- Non-return flap inside a pool robot's filter: the flow opens it, and it keeps the debris in when the pump stops.
- Datum: centre of the inlet in the filter's floor; y rearward.
- Inlet: 202.4 x 27.4 mm, long side across. The floor is 2.5 mm thick.
- Three holes of 3.5 mm in that floor, at x -80, 0 and 80, y -18.5.
- A wall stands at y -22.5, in front of the holes.
- Flow: 16 to 19 m³/h upward through a duct of 199 x 24 mm.
- It should open to about 60 degrees and close by itself.
- Leaves, sand and twigs pass it.
- 20,000 a year.

A hinged plate would need a pin that sand can jam. A soft sheet bends instead, so flap, hinge and fixing are one TPE moulding.

The sheet is 208 x 38 mm and 1.2 mm thick. It laps the inlet by 2.8 mm at each end and 3.3 mm at the free edge, and its front edge stays 1.5 mm off the wall. It bends between the studs and the inlet. At 19 m³/h the water arrives at 1.1 m/s, a pressure of about 0.6 kPa, which lifts so thin a sheet; the angle that it reaches is to be tested.

Three barbed studs are pulled through the floor. Their 3.4 mm necks are 2.6 mm long for the 2.5 mm floor, and the barbs, 4.6 mm across, snap out behind it. Each ends in a taper and a tail 15 mm long, which narrows from 3 to 2.6 mm. A taper alone, even down to 2.4 mm, would leave nothing to pull: it would fill the hole with its tip only half-way through the floor. The tail stands out 13 mm below the floor when the taper meets the hole, and is cut off below the barb once that is through. No screws can come loose in the filter.

The part in CadQuery (millimetres):

```python
"""Intake flap. The flow lifts it; when the pump stops it keeps the debris in. It lies on z = 0; the inlet's centre, the brief's datum, is at x = 0, y = -72."""

import cadquery as cq

INTAKE = (240, 26)
INTAKE_Y = -72
INLET = (199, 24)  # bore where the duct meets the canister
CAN_WALL = 2.5
FLAP_STUDS = [(x, -90.5) for x in (-80, 0, 80)]
STUD_D = 3.4
STUD_TAIL = (3, 2.6, 15)  # thickness at the barb and at the end, and length; cut off below the barb once that is through


def turned(profile):
    """A profile of (radius, z), revolved about z."""
    return cq.Workplane("XZ").polyline(profile).close().revolve(360, (0, 0, 0), (0, 1, 0))


flap = (
    cq.Workplane("XY")
    .center(0, INTAKE_Y - 2)
    .rect(INLET[0] + 9, INTAKE[1] + 12)
    .extrude(1.2)
    .edges("|Z")
    .fillet(4)
)

neck, foot, (thick, thin, tail) = STUD_D / 2, -CAN_WALL - 0.1, STUD_TAIL
stud = turned([(0, 0), (neck, 0), (neck, foot), (neck + 0.6, foot), (thick / 2, foot - 2.5), (thin / 2, foot - 2.5 - tail), (0, foot - 2.5 - tail)])
for x, y in FLAP_STUDS:  # barbed studs, pulled through the shell's floor
    flap = flap.union(stud.translate((x, y, 0)))

result = flap
```
